The user's load rides on this block, which joins a rail guide to a ball nut. Datum: the centre of the guide block's top; y points away from the motor.

- Guide block: 32 mm wide, ending at y = ±22.7 with its screw heads. M3 threads 4 mm deep on 25 mm across x 20 mm along. Its edge at x = +16 is the reference.
- Ball nut: axis at z = 11, body 14 x 12 mm, flange seat at y = -24 facing the motor. The flange reaches 9 mm above and below the axis. Four M3 screws on a 21 mm circle, 30° off horizontal, reach 6 mm in. The 8 mm screw passes through, and it alone should centre the nut.
- Load: flat plate, four M3 on 25 x 32 mm (along), 205 N down and 225 N along y.
- Zero flag: two M2 screws on the side at x = -17, y = -20.5 and -14.5, z = 9.
- At the far stop, this part must touch before the guide does.
- 1,500 a year; keep it light.

I mill a 34 x 48 x 22 mm block from 6061-T6. At 22 mm, the load face lies 2 mm above the nut's flange. At 48 mm, the block reaches 1.3 mm past the guide's screw heads, so it meets the stop first.

A shoulder 1.5 mm deep hangs over the guide block's reference edge. It is cut in the same set-up as the underside and squares the carriage to the rail.

The nut's bore is 14.5 mm, which leaves 0.25 mm all round. The nut finds its place on the screw, and only then is its flange clamped. Above and below this bore, 3.75 mm of metal remains. Behind it, a 10 mm hole clears the screw.

The guide screws sit 9.5 mm deep, so M3 x 16 screws use 3.5 of the guide's 4 mm of thread and their heads stay clear of the load. The load threads are 6 mm deep. A spare pair of M2 holes lies on the other side.

The model, in CadQuery:

```python
"""Carriage."""

import math
import cadquery as cq

BASE_T = 8
AXIS_Z = 35  # screw axis above the underside of the stage's base, which is BASE_T thick
EDGE = 0.3  # chamfer on milled edges
LEAD_IN = 0.4  # chamfer at the mouth of a seat
PITCH = {2: 0.4, 3: 0.5, 4: 0.7}
TAP_DRILL = {2: 1.6, 3: 2.5, 4: 3.3}
CLEARANCE = {2: 2.4, 3: 3.4, 4: 4.5}
COUNTERBORE = {2: 4.3, 3: 6, 4: 7.5}
GUIDE_W = 32
GUIDE_H = 16
GUIDE_HOLES = (25, 20)  # M3, across and along
CARRIAGE_W, CARRIAGE_L, CARRIAGE_H = 34, 48, 22
CARRIAGE_Y = 53.5
CARRIAGE_Z = BASE_T + GUIDE_H
CARRIAGE_SINK = 9.5
CARRIAGE_BORE, NUT_SEAT_L = 10, 13
NUT_FLOAT = 0.25  # room round the nut's body: the screw centres the nut, and then its flange is clamped
DATUM_H = 1.5  # a shoulder that lies against the guide block's reference edge
NUT_H = AXIS_Z - CARRIAGE_Z
LOAD_HOLES = (25, 32)  # M3, across and along
LOAD_THREAD = 6
NUT_THREAD = 7
SIDE_THREAD = 4.8  # M2 holes for the flag, and the spare pair
NUT_D = 14
FLANGE_PCD = 21
NUT_HOLES = [(FLANGE_PCD / 2 * math.cos(math.radians(a)), FLANGE_PCD / 2 * math.sin(math.radians(a))) for a in (30, 150, 210, 330)]
FLAG_Y, FLAG_Z, FLAG_HOLES = 36, 33, 6  # midway between the flag's two screws, from the motor's mounting face and the underside of the stage's base; the screws' distance


def drilled_depth(size, thread):
    """A blind hole is drilled past its thread, for the tap's lead."""
    return thread + 1.6 * PITCH[size]


def tapped_hole(size, thread):
    """A blind tapped hole down from z = 0, ending in the drill's point."""
    r, core, deep = size / 2, TAP_DRILL[size] / 2, drilled_depth(size, thread)
    return (
        cq.Workplane("XZ")
        .polyline([(0, 0), (0, -deep - 0.6 * core), (core, -deep), (core, -thread), (r, -thread), (r, 0)])
        .close()
        .revolve(360, (0, 0, 0), (0, 1, 0))
        .val()
    )


def side_plane(x, y, z):
    """The side face at x, looking outward; its first axis runs along the rail."""
    return cq.Plane(origin=(x, y, z), xDir=(0, 1, 0), normal=(math.copysign(1, x), 0, 0))


carriage = (
    cq.Workplane("XY", origin=(0, 0, -DATUM_H))
    .box(CARRIAGE_W, CARRIAGE_L, CARRIAGE_H + DATUM_H, centered=(True, True, False))
    .edges("|Z")
    .chamfer(EDGE)
    .faces(">Z")
    .edges()
    .chamfer(EDGE)
)
carriage = carriage.cut(
    cq.Workplane("XY", origin=(GUIDE_W / 2 - CARRIAGE_W, 0, -DATUM_H))
    .box(CARRIAGE_W, CARRIAGE_L, DATUM_H, centered=(False, True, False))
)

top = cq.Workplane("XY", origin=(0, 0, CARRIAGE_H))
load_hole = tapped_hole(3, LOAD_THREAD)
carriage = (
    carriage.copyWorkplane(top)
    .rarray(*GUIDE_HOLES, 2, 2)
    .cboreHole(CLEARANCE[3], COUNTERBORE[3], CARRIAGE_SINK)
    .cut(top.rarray(*LOAD_HOLES, 2, 2).eachpoint(lambda loc: load_hole.moved(loc), True))
)

nut_end = cq.Workplane("XZ", origin=(0, -CARRIAGE_L / 2, NUT_H))  # the ball nut's flange seats on this end
nut_hole = tapped_hole(3, NUT_THREAD)
carriage = (
    carriage.copyWorkplane(nut_end)
    .pushPoints([(0, 0)])
    .cskHole(NUT_D + 2 * NUT_FLOAT, NUT_D + 2 * (NUT_FLOAT + LEAD_IN), 90, depth=NUT_SEAT_L)
    .copyWorkplane(nut_end)
    .pushPoints([(0, 0)])
    .hole(CARRIAGE_BORE)
    .cut(nut_end.pushPoints(NUT_HOLES).eachpoint(lambda loc: nut_hole.moved(loc), True))
)

side_hole = tapped_hole(2, SIDE_THREAD)
for side in (-1, 1):  # the flag's holes; a spare pair for the user lies at the other side and end
    carriage = carriage.cut(
        cq.Workplane(side_plane(side * CARRIAGE_W / 2, side * (CARRIAGE_Y - FLAG_Y), FLAG_Z - CARRIAGE_Z))
        .rarray(FLAG_HOLES, 1, 2, 1)
        .eachpoint(lambda loc: side_hole.moved(loc), True)
    )

result = carriage
```
